The treatment cabin is a drum that turns about a level axis. Its rear ring is fixed; its front ring hangs out into the room. I need the members that join the two.

The rings are flat aluminium, 12 mm thick, from 2333 to 2430 mm radius. Their facing sides are 137 and 2476 mm behind the room's wall. Thin lining sheets lie against the rings' inner edge, so nothing may reach inside 2333. Ten members stand round the drum, 30 degrees apart, with a gap at the top. Spokes behind the rear ring hold the members square there; the front ring is too thin to do so.

Each bears about 190 N at its front end, from any side as the drum turns. Until the lining is all in place and stiffens the drum, the front may sag by 10 mm at most. Thirty a year.

The load comes from every side, so the section should be equally stiff both ways: a square tube. It is 90 x 90 x 4 mm in 6063-T6, which welds to the aluminium rings and fits within their 97 mm of width, with 7 left outside it for the weld. Its inner side sits at 2333 mm, in line with the rings' inner edge.

The distance between the rings gives the length, 2476 - 137 = 2339 mm, sawn square at both ends with no holes.

The front ring has only 97 x 12³ / 12 = 14 000 mm⁴ against bending out of its plane, and the tube 1 620 000, so I count the tube as held at its rear end alone. The largest moment is 190 x 2.339 = 444 N m, and 97 more from the tube's own weight, or 15 MPa on 36 000 mm³, low enough for aluminium softened by welding. The front sinks by up to 190 x 2339³ / (3 x 70 000 x 1 620 000) = 7.1 mm, and 1.2 more under the tube's own weight. That makes 8.3 mm of the 10 allowed, so the drum can be lined with its axis level. A 60 mm tube of the same wall has only 436 000 mm⁴: it would sink by 27 mm and about 3 more under its own weight, and miss the 10 by some 20 mm. An 80 mm tube would still sink by 12.

CAD program (FreeCAD, mm):

```python
"""Drum stringer."""

import FreeCAD as App
import Part
from FreeCAD import Vector

TUBE_WALL = 4
CABIN_FRONT = 125
CABIN_BACK = 2500
RING_T = 12
STRINGER = 90  # at 60 the front would sag by 30 before the drum is lined


def oblong(w, h, r, length):
    """A bar on z = 0 with rounded long edges."""
    bar = Part.makeBox(w, h, length, Vector(-w / 2, -h / 2, 0))
    return bar.makeFillet(r, [e for e in bar.Edges if abs(e.Length - length) < 0.001])


w = STRINGER
h = STRINGER
wall = TUBE_WALL
length = CABIN_BACK - CABIN_FRONT - 3 * RING_T
r = 2 * wall

result = oblong(w, h, r, length).cut(oblong(w - 2 * wall, h - 2 * wall, r - wall, length))
Part.show(result)
```
